- Backs the screw that sets how far one gripper jaw stands forward.
- Stands on the underside of a painted steel apron, 6 mm thick.
- The jaw's holder lies against the same underside. It is 22 mm thick, and slides 6 mm either way from its middle setting.
- An M8 hexagon screw, 60 mm long, presses on the middle of the holder's back face and is locked by a nut. In the middle setting that face is 38 mm from this part.
- Load: up to 880 N along the screw, if one jaw meets an obstacle alone. The gripper's two actuators give 440 N each, and its belts then bring both to that jaw.
- The screw is turned with a spanner from outside.
- Six in each gripper, 120 a year.

The screw pushes at the holder's mid-thickness, 11 mm from the apron. That height sets the part: a small upright plate with an M8 thread 11 mm above its foot.

I cut it by laser from 8 mm S235, the apron's own steel, and weld it on. It is 24 mm wide and 23 mm high, so at least 7 mm of metal remains round the thread. Eight millimetres hold six turns, and the lock nut takes up the play.

At the foot, 880 N on an 11 mm lever gives 9,680 / (24 x 8² / 6) = 38 MPa, which is light even for a weld that is loaded at every pick. The thread is cut after welding, so heat can't distort it. A plain rectangle also nests tightly in the sheet.

The model, in CadQuery:

```python
"""Adjuster lug, drawn upside down: its foot, on the apron's underside, is z = 0, and z points down from the apron. The thread runs along x."""

import cadquery as cq

SMALL_LUG = 24
SMALL_LUG_T = 8
HOLDER_T = 22

bore = 8
height = HOLDER_T / 2

lug = (
    cq.Workplane("XY")
    .box(SMALL_LUG_T, SMALL_LUG, height + SMALL_LUG / 2, centered=(False, True, False))
    .faces(">X")
    .workplane(origin=(0, 0, height))
    .hole(bore)
)

result = lug
```
